- Closes one end of a funnel through which loose strips, 0.8 mm thick or more, slide down to a rocking drum. Both ends use it: 1,000 a year.
- Datum: the drum's axis, at mid-length of the feeder; y along the axis, z up.
- Side walls: ±23.5 apart at z = 26.5, widening to ±30.5 at z = 76, where the funnel ends under a hopper. The hopper's mouth reaches out to y = 68.5 at one end and to 61.5 at the other.
- The drum's end disc has a radius of 35, and its inner face leans out from y = 63.2 to 63.8 at the top.
- A steel end plate, 2 thick, has its inner face at y = 87.5, with screw holes of 3.4 at x = ±14, z = 60.
- At one end a lid's cam sweeps out to y = 66.5, at z = 67.5 and above.
- Strips must not lodge or slip past. Dry, dusty with strip fibres.

The shape is a wedge with an arched foot, hollow behind. It would need a mould with deep cores, while 1,000 small pieces a year can be sintered from nylon powder without any tool.

The foot follows the drum's disc at a radius of 35.5 mm. That leaves a gap of 0.5 mm as drawn, less than the thinnest strip. But an error of 0.3 mm in the nylon and 0.25 mm of play in the screw holes could together open it to 1.05 mm, which lets a strip through, or close it, so that the foot rubs on the disc. The piece must therefore be pressed down on a 0.5 mm shim, laid on the disc, while its screws are tightened. The play then takes up all but 0.05 mm of the error, and no strip can slip through. At the sides it stands 0.3 mm off the walls. Sintered nylon holds about ±0.3 mm, and with only 0.1 mm a side a piece 0.3 mm too wide would jam about 0.35 mm above its place. The piece must also be centred between the walls before its screws are tightened: then even one 0.3 mm too narrow leaves at most about 0.5 mm a side, which is still less than a strip.

The inner face starts at y = 63.2, about 0.6 mm inside the disc's, and slopes back to 68.5 at the top. Strips slide off it into the trough, and the lid's cam clears it by about 0.9 mm at its lowest edge.

From behind, the piece is hollowed to a rim of 2.5 mm. Two bosses of 7 mm stand in the hollow and take 2.9 mm tapping screws through the end plate, so it needs no nuts or inserts.

CAD program (build123d, mm):

```python
"""Funnel end. Closes the funnel over one end of the drum and slopes into its trough. Drawn from the drum's axis at the feeder's mid-length, for the rear end; the front one is the same piece turned half round."""

import math
from typing import NamedTuple
from build123d import *

Y = Vector(0, 1, 0)
ADD = Mode.ADD
CUT = Mode.SUBTRACT
PLATE_T = 2
HOPPER_FLOOR = 336
STRIP_Z = 200
STRIP_Y = (0, 125)
DRUM_X = 140
DRUM_Z = STRIP_Z + 60
DRUM_D = 70
FEEDER_Y = (-25, 150)  # inner faces of the feeder's two plates
PILOT = {2.2: 1.7, 2.9: 2.3}


class Fix(NamedTuple):
    """Like screws that are driven the same way; the seats are where their heads bear."""

    screw: str
    way: Vector
    seats: list


def about(middle, width):
    return middle - width / 2, middle + width / 2


TAPPING = "Tapping screw 2.9x9.5"
SIDES = (-1, 1)
FEEDER_MID = sum(FEEDER_Y) / 2
FUNNEL_FIX = {s: Fix(TAPPING, Y * -s, [(DRUM_X + k * 14, y + s * PLATE_T, HOPPER_FLOOR - 16) for k in SIDES]) for s, y in zip(SIDES, FEEDER_Y)}


class Via(NamedTuple):
    """A point on the arc between two corners of an outline."""

    u: float
    v: float


def front(y):
    """x and z, facing the operator."""
    return Plane.XZ.offset(-y)


def side(x):
    """y and z, facing right."""
    return Plane.YZ.offset(x)


def sketch(plane, outline, inset=0):
    """The face inside corners (u, v) or (u, v, radius), with an arc through each Via."""
    with BuildSketch(plane) as drawn:
        with BuildLine():
            for a, b, c in zip(outline, [*outline[1:], *outline[:1]], [*outline[2:], *outline[:2]]):
                if isinstance(b, Via):
                    ThreePointArc(a[:2], tuple(b), c[:2])
                elif not isinstance(a, Via):
                    Line(a[:2], b[:2])
        make_face()
        for u, v, r in [c for c in outline if len(c) == 3 and c[2]]:
            fillet(drawn.vertices().sort_by_distance((u, v, 0))[0], r)
        if inset:
            offset(amount=-inset, kind=Kind.INTERSECTION)
    return drawn.sketch


def slab(plane, outline, depth, mode=ADD, taper=0, inset=0):
    """Extrudes an outline; a taper narrows it on the way."""
    face = sketch(plane, outline, inset).face()
    way = plane.z_dir * math.copysign(1, depth)
    extrude(face if face.normal_at().dot(way) > 0 else -face, abs(depth), taper=taper, mode=mode)


def rods(points, way, d, length, mode=ADD, end_d=None):
    """Cylinders, or cones that end at end_d, from each point along way."""
    with Locations(*[Plane(tuple(p), z_dir=way).location for p in points]):
        if end_d is None:
            Cylinder(d / 2, length, align=(Align.CENTER, Align.CENTER, Align.MIN), mode=mode)
        else:
            Cone(d / 2, end_d / 2, length, align=(Align.CENTER, Align.CENTER, Align.MIN), mode=mode)


def bores(points, way, d, depth):
    rods(points, way, d, depth, CUT)


HOPPER_MOUTH = (about(DRUM_X, 60), (1, 131))  # 5 longer than a strip
DRUM_R = DRUM_D / 2
DRUM_INSIDE = (STRIP_Y[0] - 0.7, STRIP_Y[1] + 0.7)
CRADLE_R, THROAT, FUNNEL_HALF = DRUM_R + 0.4, 23.5, 30.5  # the bore; half the width of the funnel at its foot and at its top


def on_circle(r, x, s):
    return x, s * math.sqrt(r**2 - x**2)


top, plate, face, r = HOPPER_FLOOR - DRUM_Z, FEEDER_Y[1] - FEEDER_MID, DRUM_INSIDE[1] - FEEDER_MID, CRADLE_R + 0.1
play = 0.3  # to each side wall: sintered nylon holds about 0.3
(x, z), mouth = on_circle(r, THROAT - play, 1), HOPPER_MOUTH[1][1] - FEEDER_MID
outline = [(FUNNEL_HALF - play, top), (x, z), Via(0, r), (-x, z), (play - FUNNEL_HALF, top)]
screws = [(u - DRUM_X, plate, v - DRUM_Z) for u, _, v in FUNNEL_FIX[1].seats]
with BuildPart() as end:
    slab(front(plate), outline, plate - face)
    slab(side(-40), [(face, r), (mouth, top), (face - 1, top), (face - 1, r)], 80, CUT)
    slab(front(plate), outline, plate - mouth - 2, CUT, inset=2.5)
    rods(screws, -Y, 7, plate - mouth - 1)
    bores(screws, -Y, PILOT[2.9], 10)

result = end.part
```
